- Passes the lift of a single screw into a breaker's carriage.
- Datum: the screw's vertical axis.
- The bronze lift nut pushes up from below with a flange 72 mm across. Its 46 mm body stands up through the part. Four M6 screws on a 60 mm circle, at 45° to the carriage's sides, hold it from above.
- The carriage's side plates have their inner faces 113 mm to the left and 173 mm to the right. They end 49 mm ahead of the axis.
- The tank's steel front wall stands 60 mm behind the axis.
- Load: 2.5 kN upward, with up to 11 N m trying to turn the nut.
- Slow movement, indoors, greased screw.
- 150 a year.

The load enters between two side plates, off centre, with a wall close behind. A flat plate, 286 × 100 mm, reaches all three and is welded to each. It is laser-cut from 9.53 mm mild steel S235 and powder-coated.

The thickness follows from the section through the 47 mm bore, where 53 mm of width remains. Taking the side plates alone as simple supports, 2.5 kN × 113 × 173/286 gives 171 N m. On 53 × 9.53²/6 = 802 mm³ that is 213 MPa, just under the yield of 235 MPa. The weld to the tank wall relieves it further. By the same sum, 6.35 mm plate would yield.

The nut's flange presses on the underside, so lifting never pulls on the screws. They mainly stop the nut turning: 11 N m on a 30 mm radius is about 90 N each. Their holes are 6.6 mm and the bore is 1 mm over the nut, so the nut can settle on the screw's line before it is tightened.

The part in FreeCAD (millimetres):

```python
"""Nut beam."""

import FreeCAD as App
import Part
from FreeCAD import Vector
from math import cos, radians, sin


def polar(radius, angle):
    return radius * cos(radians(angle)), radius * sin(radians(angle))


def both(half, middle=0):
    return middle - half, middle + half


T10 = 9.53
CLEAR = {4: 4.5, 5: 5.5, 6: 6.6, 8: 9, 10: 11, 12: 13}  # holes for screws, ISO 273 medium, but fine for M12
SCREW_AT = (-30, 76)
NUT_D = 46
NUT_CIRCLE = 30
NUT_SCREWS = [polar(NUT_CIRCLE, a) for a in (45, 135, 225, 315)]
TANK_Y = (136, 562)
CHEEK_X = 143  # inner faces of the carriage's side plates, from its middle; the screw stands 30 left of that
BEAM_Y = 36


def holes(places, d):
    return [Part.makeCylinder(d / 2, T10 + 2, Vector(x, y, -1)) for x, y in places]


x, y = SCREW_AT
x0, x1 = both(CHEEK_X, -x)
y0, y1 = BEAM_Y - y, TANK_Y[0] - y

part = Part.makeBox(x1 - x0, y1 - y0, T10, Vector(x0, y0, 0))
part = part.cut(holes([(0, 0)], NUT_D + 1) + holes(NUT_SCREWS, CLEAR[6]))

result = part
Part.show(result)
```
